- The long side of a gripper's right finger; it carries the pad that presses on a carrier's rail.
- Datum: front lower corner; y back toward the jaw, z up, and x from the gripper's middle; mm.
- Root plate: its front face stands at y 292.5, z 0 to 148, and joins this piece for good. Braces, of 6061 like the root, lie on top at z 148 from y 33, and below at z 0 from y 243, both out to x 305.5.
- Pad: 234 long from y 0, z 0.5 to 43.5, with its back at x 300. Three M8 screws come through it and reach 10 past its back at y 13, 117 and 221. Two 8 mm dowels, half their 16 mm in the pad, stand at y 29 and 205. All are at z 22.
- The pad's back must be square to the root's machined rear face.
- Load: up to 1,800 N outward at y 120, z 22. Through the pad's pins, 437 N down at y 57 and 143 N up at y 187.
- Ten a year.

Welding will pull this plate out of square, yet the pad needs a true seat. So I cut the blank from 15 mm plate by laser, weld it into the finger, and only then mill the seat 3 mm deep, to x 300. That leaves 12 mm behind the pad, enough for the M8 threads to run right through. The dowel holes, 8 mm deep, are made in the same set-up.

The seat is 48 mm high and 242 mm long, a little more than the pad, with an 8.5 mm corner for the cutter. The front 30 mm are thinned over the full height.

At the root, 1,800 N on a lever of 172 mm makes 310 N m. The 148 x 15 mm section has 5,550 mm³, so even without the braces the stress is 56 MPa. Stiffness is what needs them. 6061 welds to the root and keeps the weight down at the end of the robot's reach.

CAD program (FreeCAD, mm):

```python
"""Right side. The pad's seat and holes are milled in the welded finger, square to its faced root."""

import math
import FreeCAD as App
import Part
from FreeCAD import Vector

LEAD = 0.5  # chamfer at each bore, seat and shaft end
UNDER = 0.02  # by which the seat that holds a dowel is reamed under size
AXIS_Y = 399.5
JAW_FACE = -77
FINGER_Y, FINGER_Z, FINGER_H = AXIS_Y + JAW_FACE, 18, 148
FINGER_X1 = 312
FINGER_TIP = 6
ROOT_T = 24
SIDE_T = 12
SIDE_L = FINGER_Y - ROOT_T - FINGER_TIP
SIDE_PLATE, SIDE_SEAT_L, SIDE_SEAT_H, SIDE_SEAT_R, SIDE_TIP_L = 15, 242, 48, 8.5, 30  # the plate is milled to SIDE_T at the pad and at its tip
PAD_L = 234
PAD_SCREW_Y, PAD_DOWEL_Y, PAD_DOWEL = (-104, 0, 104), (-88, 88), (8, 16)
LOCATOR_Z = 40
POINT = math.tan(math.radians(20))  # a 140 degree drill
INWARD = Vector(1, 0, 0)


def tapped(d, depth, mouth):
    return [Part.makeCylinder(d / 2, depth, mouth, INWARD)]


def tight(d, depth, mouth):
    """The seat that holds a dowel fast."""
    r = (d - UNDER) / 2
    mouth_r = d / 2 + LEAD
    drill_r = round(d - UNDER - 0.2, 1) / 2
    deep = depth + 1
    return [
        Part.makeCone(mouth_r, r, mouth_r - r, mouth, INWARD),
        Part.makeCylinder(r, depth, mouth, INWARD),
        Part.makeCylinder(drill_r, deep, mouth, INWARD),
        Part.makeCone(drill_r, 0, POINT * drill_r, mouth + INWARD * deep, INWARD),
    ]


def side_holes():
    x, y, z = FINGER_X1 - SIDE_T, PAD_L / 2, LOCATOR_Z - FINGER_Z
    cuts = []
    for dy in PAD_SCREW_Y:
        cuts += tapped(8, SIDE_T, Vector(x, y + dy, z))
    for dy in PAD_DOWEL_Y:
        cuts += tight(PAD_DOWEL[0], PAD_DOWEL[1] / 2, Vector(x, y + dy, z))
    return cuts


def side_seat():
    """The pad's seat, which runs out at three edges of the plate."""
    past = 2 * SIDE_SEAT_R
    corner = Vector(FINGER_X1 - SIDE_T - SIDE_PLATE, -past, -past)
    seat = Part.makeBox(SIDE_PLATE, SIDE_SEAT_L + past, SIDE_SEAT_H + past, corner)
    inner = [e for e in seat.Edges
             if e.CenterOfMass.y > SIDE_SEAT_L - 0.01 and e.CenterOfMass.z > SIDE_SEAT_H - 0.01]
    seat = seat.makeFillet(SIDE_SEAT_R, inner)
    tip = Part.makeBox(SIDE_PLATE, SIDE_TIP_L + past, FINGER_H + 2 * past, corner)
    return seat.fuse(tip).removeSplitter()


part = Part.makeBox(SIDE_PLATE, SIDE_L, FINGER_H, Vector(FINGER_X1 - SIDE_PLATE, 0, 0))
part = part.cut(side_seat())
for hole in side_holes():
    part = part.cut(hole)

result = part.removeSplitter()
Part.show(result)
```
